We need the top of a steel stand that carries a six-axis arm. Take the arm's swivel axis as the datum, x forward.

Above sits the arm's cast base. Its milled foot is 450 x 468 mm and 30 thick, its connector box runs on to x −342, and it has clearance holes for M20 at (±110, ±200) and (±190, ±162) and two reamed 12 mm dowel holes at (−178, ±205). Below stand four upright steel plates, 16 thick, which form a closed box from x −255 to 195 and y −255 to 255, outside. The part joins them.

The arm tilts the base with up to 7.8 kN m and twists it with 4.9 kN m. The base must not rock or be bent when it is tightened down. The store is damp, at 2 to 8 °C. 800 a year.

The base must lie flat and the box must be joined along its edges, so this is a thick S235 plate that welds easily. It is flame-cut 510 square, flush with the box at the back and sides and 60 over it in front.

Welding pulls it out of flat. It is therefore ground afterwards, from 50 mm to 49.6, and only then drilled, tapped and reamed in a jig.

The arm swivels, so it tilts the base in any direction. Tilting along x loads a screw at (190, 162) with 7.8 kN m × 190 / (4 × 110² + 4 × 190²) = 7.7 kN, and tilting along y with 7.8 kN m × 162 / (4 × 200² + 4 × 162²) = 4.8 kN. On the worst slant between them it takes √(7.7² + 4.8²) = 9.1 kN, the most of any screw, which is little for an M20. The threads are 30 deep and blind, because the two front holes at x 190 stand right over the front wall. The dowel holes are 0.02 under 12 and 22 deep, so the pins are pressed in here and locate the base. A 120 hole in the middle vents the box. Paint keeps off the damp.

CAD program (build123d, mm):

```python
"""Pedestal top."""

import math
from typing import NamedTuple
from build123d import *

X, Y, Z, ORIGIN = Vector(1, 0, 0), Vector(0, 1, 0), Vector(0, 0, 1), Vector(0, 0, 0)
CUT = Mode.SUBTRACT
PITCH = {3: 0.5, 4: 0.7, 5: 0.8, 6: 1, 8: 1.25, 10: 1.5, 12: 1.75, 16: 2, 20: 2.5}
TAP_DRILL = {3: 2.5, 4: 3.3, 5: 4.2, 6: 5, 8: 6.8, 10: 8.5, 12: 10.2, 16: 14, 20: 17.5}
PORT_PITCH = 1
PORT_THREAD = 10
DOWEL_PRESS = 0.02


class Holes(NamedTuple):
    """Like holes: their mouths, and the way these face."""
    way: Vector
    points: list
    d: float
    depth: float
    kind: str = "drill"  # drill and tap through pass the wall; tap and ream end in it; ream through; port
    sink: tuple = ()  # counterbore: diameter, depth


def frame(at, way, turn=0):
    """A place whose z points along way."""
    return Plane(at, x_dir=Y if abs(way.X) > 0.9 else X, z_dir=way).location * Rot(0, 0, turn)


def shifted(points, by):
    return [Vector(point) + by for point in points]


PEDESTAL_TOP = (510, 510, 49.6)
BASE_BOLTS = [Vector(i * x, j * y) for x, y in ((110, 200), (190, 162)) for i in (-1, 1) for j in (-1, 1)]
BASE_DOWELS = [Vector(-178, side * 205) for side in (-1, 1)]
PEDESTAL_HOLES = [Holes(Z, shifted(points, Z * PEDESTAL_TOP[2]), *sizes) for points, *sizes in ((BASE_BOLTS, 20, 30, "tap"), (BASE_DOWELS, 12 - DOWEL_PRESS, 22, "ream"))]


def outline(plane, corners, r=0):
    """A polygon with rounded corners; a corner's third number is its own radius."""
    with BuildSketch(plane) as sketch:
        Polygon(*[tuple(corner[:2]) for corner in corners], align=None)
        for corner in corners:
            if radius := corner[2] if len(corner) > 2 else r:
                fillet(sketch.vertices().sort_by_distance((*corner[:2], 0))[0], radius)
    return sketch.sketch


def box(u0, u1, v0, v1):
    return [(u0, v0), (u1, v0), (u1, v1), (u0, v1)]


def across(axis, at):
    """The sketch plane across an axis: (y, z) across x, (x, z) across y, (x, y) across z."""
    return Plane.YZ.offset(at) if axis == X else Plane.XZ.offset(-at) if axis == Y else Plane.XY.offset(at)


def prism(axis, corners, start, end, r=0, edge=0, taper=0, mode=Mode.ADD, place=Location()):
    """Extrudes an outline along an axis; edge rounds its far rim."""
    way = axis * math.copysign(1, end - start)
    with BuildPart() as feature:
        face = outline(across(axis, start), corners, r).face()
        extrude(face if face.normal_at().dot(way) > 0 else -face, abs(end - start), taper=taper)
        if edge:
            fillet(feature.faces().sort_by(Axis(ORIGIN, way))[-1].edges(), edge)
    add(place * feature.part, mode=mode)


def pierce(points, d, way=Z, reach=60):
    """Plain holes right through a thin piece."""
    with Locations(*[frame(point, way) for point in points]):
        Cylinder(d / 2, reach, mode=CUT)


def drill(*groups):
    down = (Align.CENTER, Align.CENTER, Align.MAX)
    for holes in groups:
        with Locations(*[frame(point, holes.way) for point in holes.points]):
            Cylinder(holes.d / 2, PORT_THREAD if holes.kind == "port" else holes.depth, align=down, mode=CUT)
            if holes.kind == "port":
                Cylinder((holes.d - PORT_PITCH) / 2, holes.depth, align=down, mode=CUT)
            if holes.kind == "tap":
                Cylinder(TAP_DRILL[holes.d] / 2, holes.depth + 2 * PITCH[holes.d], align=down, mode=CUT)
            if holes.kind == "ream":
                core = round(holes.d - 0.3, 1)
                Cylinder(core / 2, holes.depth + 0.5, align=down, mode=CUT)
                with Locations(-Z * (holes.depth + 0.5)):  # the drill's point
                    Cone(0, core / 2, 0.3 * core, align=down, mode=CUT)
            if holes.sink:
                Cylinder(holes.sink[0] / 2, holes.sink[1], align=down, mode=CUT)


def plate(length, width, t, r=3):
    prism(Z, box(-length / 2, length / 2, -width / 2, width / 2), 0, t, r=r)


with BuildPart() as piece:
    plate(*PEDESTAL_TOP)
    drill(*PEDESTAL_HOLES)
    pierce([ORIGIN], 120, reach=120)  # vent

result = piece.part
```
